We need the second pressure plate of a lever drag: it squeezes the rotor from the far side and passes all braking torque to the anti-reverse ratchet. Measure from its lining seat, plus toward the ratchet.

The lining is 58 to 76 mm across; the rotor's bore is 56 mm. The first plate's lining seat is at -4.6 and its boss ends at -1.5. Its two 6 mm dowels, at radius 20 mm, reach +2.4; our plate slides on them as the drag opens. A release spring, 15 mm outside and 6.5 mm long when closed, stands between the first plate's seat and ours.

The ratchet's socket is 16.15 mm square with 2.1 mm corner radii, from +6.1 to a floor at +9.1. It takes 880 N and 8.9 N m. The shaft's 8.97 mm tip slides through the centre.

A cover turns with the spool: 77.4 mm across inside, its end wall from +3.9 to +5.1 with a 20.6 mm hole. It can come 1.15 mm closer. Yearly need: 1,500, for use near salt water.

The cover limits the rim. With 3.9 mm of depth and 1.15 mm of approach, a 2.5 mm disc still clears by 0.25 mm. It is turned from 316 stainless and needs no coating.

A 20 mm hub leaves 0.3 mm in the cover's hole: narrow against spray, but never rubbing. It runs to the socket's floor at 9.1 mm, which takes the thrust. Its end is milled to a 16 mm square and then chamfered by 0.5 mm all round, because the plate is plugged in at assembly. A chamfer turned on the hub before milling would stay on the four round corners only; the flats would end sharp, with 0.075 mm a side to the socket. About 2.5 mm of full flat carries 8.9 N m at some 37 MPa.

The dowel holes are 6.2 mm, so the plate slides freely when the drag opens. A low boss, 0.9 mm high and 50 mm across, lengthens them to 3.4 mm and leaves 0.6 mm to the other boss for wear. A 16 mm pocket, 1.9 mm deep, gives the release spring its length, and a 9 mm bore guides the plate on the shaft's tip.

CAD program (OpenSCAD, mm):

```openscad
// Outer drag plate. It plugs into the ratchet and slides on the inner plate's pins, so that a running fish doesn't bind the shaft.

$fn = 96;

EDGE = 0.3;
FRAME_L = 94;
FAR_FLOOR = 11.2;
DRAG_FACE = -43;
DRAG_D = 76;
DISC_T = 0.8;
ROTOR_T = 3;
DRAG_RIM = 2.5;
DRAG_HUB_D = 20;
PIN_BOSS_D = 50;
OUTER_BOSS = 0.9;
RELEASE_D = 15;
RELEASE_DEPTH = 1.9;
DRIVE_PIN = [6, 10];
DRIVE_PINS = [[0, 20], [0, -20]];
SHAFT_TIP_D = 9;
RATCHET_T = 4;
RATCHET_SHOULDER = [15, 0.5];
RATCHET_FLOOR = 1;
RATCHET_SQUARE = 16;
HALF = FRAME_L / 2;
OUTER_FACE = DRAG_FACE - 2 * DISC_T - ROTOR_T;
RATCHET_AT = RATCHET_SHOULDER[1] - HALF - FAR_FLOOR;
OUTER_L = OUTER_FACE - RATCHET_AT - RATCHET_FLOOR;
OUTER_SQUARE_AT = OUTER_FACE - RATCHET_AT - RATCHET_T - EDGE;
LEAD_IN = 0.5;
eps = 0.01;

// The hub's round, cut down to a square with rounded corners.
module flats(across) {
    intersection() {
        circle(d = DRAG_HUB_D);
        square(across, center = true);
    }
}

module hub() {
    cylinder(d = DRAG_HUB_D, h = OUTER_SQUARE_AT);
    // the flats get their lead-in too
    hull() {
        linear_extrude(OUTER_L - LEAD_IN)
            flats(RATCHET_SQUARE);
        linear_extrude(OUTER_L)
            offset(delta = -LEAD_IN)
                flats(RATCHET_SQUARE);
    }
}

difference() {
    union() {
        cylinder(d = DRAG_D, h = DRAG_RIM, $fn = 192);
        translate([0, 0, -OUTER_BOSS])
            cylinder(d = PIN_BOSS_D, h = OUTER_BOSS + DRAG_RIM / 2, $fn = 192);
        hub();
    }

    // shaft tip and release
    translate([0, 0, -OUTER_BOSS - eps]) {
        cylinder(d = SHAFT_TIP_D, h = OUTER_BOSS + OUTER_L + 2 * eps);
        cylinder(d = RELEASE_D + 1, h = OUTER_BOSS + RELEASE_DEPTH + eps);
    }

    // drive pins
    for (p = DRIVE_PINS)
        translate([p[0], p[1], -OUTER_BOSS - eps])
            cylinder(d = DRIVE_PIN[0] + 0.2, h = OUTER_BOSS + DRAG_RIM + 2 * eps);
}
```
